A chain idler on a farm carrier needs a fixed axle that can be moved 51 mm up or down an upright slot, 17.5 mm wide, in an 8 mm plate. From the plate's outer face, the idler's bearing (bore 20 mm, width 14 mm) is centred at 32 mm, and a guard sheet lies from 19 to 20 mm with a slot 50 mm wide for the axle. The chain presses on the idler with up to 7.2 kN; an M8 jack screw, 7 mm from the plate, supports the axle from below. Wheel and guard hide the outer side, so setting and locking are done from behind the plate. The need is 600 a year, in mud.

One bolt from behind must hold the stub upright against 7.2 kN x 32 mm = 230 N m. A broad foot does that: 48 mm across, it bears well beyond the 17.5 mm slot and still passes the guard's slot with 1 mm each side. The foot is 20 mm long, so it reaches through the guard sheet and gives the jack screw a rim to push on.

The foot is tapped M16, 19 mm deep. The 14 mm hole keeps its full width up to the bearing's shoulder, so the 20 mm journal is joined to the neck by a ring 3 mm thick. There the load acts on only a 7 mm lever, and bending in the ring is 84 MPa.

A 28 mm neck forms the shoulder at 25 mm, and a circlip groove beyond the bearing keeps the idler on. Stresses are low and the work is all turning and tapping, so free-cutting steel suits it. It is turned in two chuckings and zinc plated.

The model, in build123d:

```python
"""Short idler stub."""

from build123d import *

BEAM_TUBE = (150, 50, 2.5)
PANEL_T = 1
AXLE_PLATE_T = 8
LEAD_IN = 1
SLIP = 0.02
BEAM_X = 427
BEAM_OUT = BEAM_X + BEAM_TUBE[1]
PLATE_OUT = BEAM_OUT + AXLE_PLATE_T
FRONT_CHAIN_X = 517
IDLER_BOLT = 16
IDLER_BEARING, IDLER_FOOT, IDLER_NECK, IDLER_TAP = (20, 47, 14), 48, 28, (IDLER_BOLT, 2, 19)  # bearing 6204
CIRCLIP_GROOVE = (19, 1.3)
CIRCLIP_LAND = 2
GUARD_BOSS = (14, 19)
GUARD_BACK_X = PLATE_OUT + GUARD_BOSS[1]
GUARD_IN = GUARD_BACK_X + PANEL_T
UP = (Align.CENTER, Align.CENTER, Align.MIN)


def turned(outline):
    """A closed outline of (radius, z), revolved about z."""
    with BuildPart() as piece:
        with BuildSketch(Plane.XZ):
            with BuildLine():
                Polyline(*outline, close=True)
            make_face()
        revolve(axis=Axis.Z)
    return piece.part


def idler_stub_outline(chain_x):
    """z = 0 is the axle plate's outer face: a broad foot, a neck, and the journal for the idler's bearing."""
    foot, neck, journal, edge = IDLER_FOOT / 2, IDLER_NECK / 2, (IDLER_BEARING[0] - SLIP) / 2, LEAD_IN / 2
    heel, shoulder = GUARD_IN - PLATE_OUT, chain_x - IDLER_BEARING[2] / 2 - PLATE_OUT
    end = shoulder + IDLER_BEARING[2] + CIRCLIP_GROOVE[1] + CIRCLIP_LAND
    return [(0, 0), (foot - edge, 0), (foot, edge), (foot, heel), (neck, heel + 3), (neck, shoulder), (journal, shoulder), (journal, end - edge), (journal - edge, end), (0, end)]


def ring(bore, outside, thick):
    return turned([(bore / 2, 0), (outside / 2, 0), (outside / 2, thick), (bore / 2, thick)])


chain_x = FRONT_CHAIN_X

with BuildPart() as stub:
    add(turned(idler_stub_outline(chain_x)))
    d, pitch, depth = IDLER_TAP
    Cylinder(d / 2, depth, align=UP, mode=Mode.SUBTRACT)
    Cylinder((d - pitch) / 2, depth + 3 * pitch, align=UP, mode=Mode.SUBTRACT)
    with Locations((0, 0, chain_x + IDLER_BEARING[2] / 2 - PLATE_OUT)):
        add(ring(CIRCLIP_GROOVE[0], IDLER_NECK, CIRCLIP_GROOVE[1]), mode=Mode.SUBTRACT)

result = stub.part
```
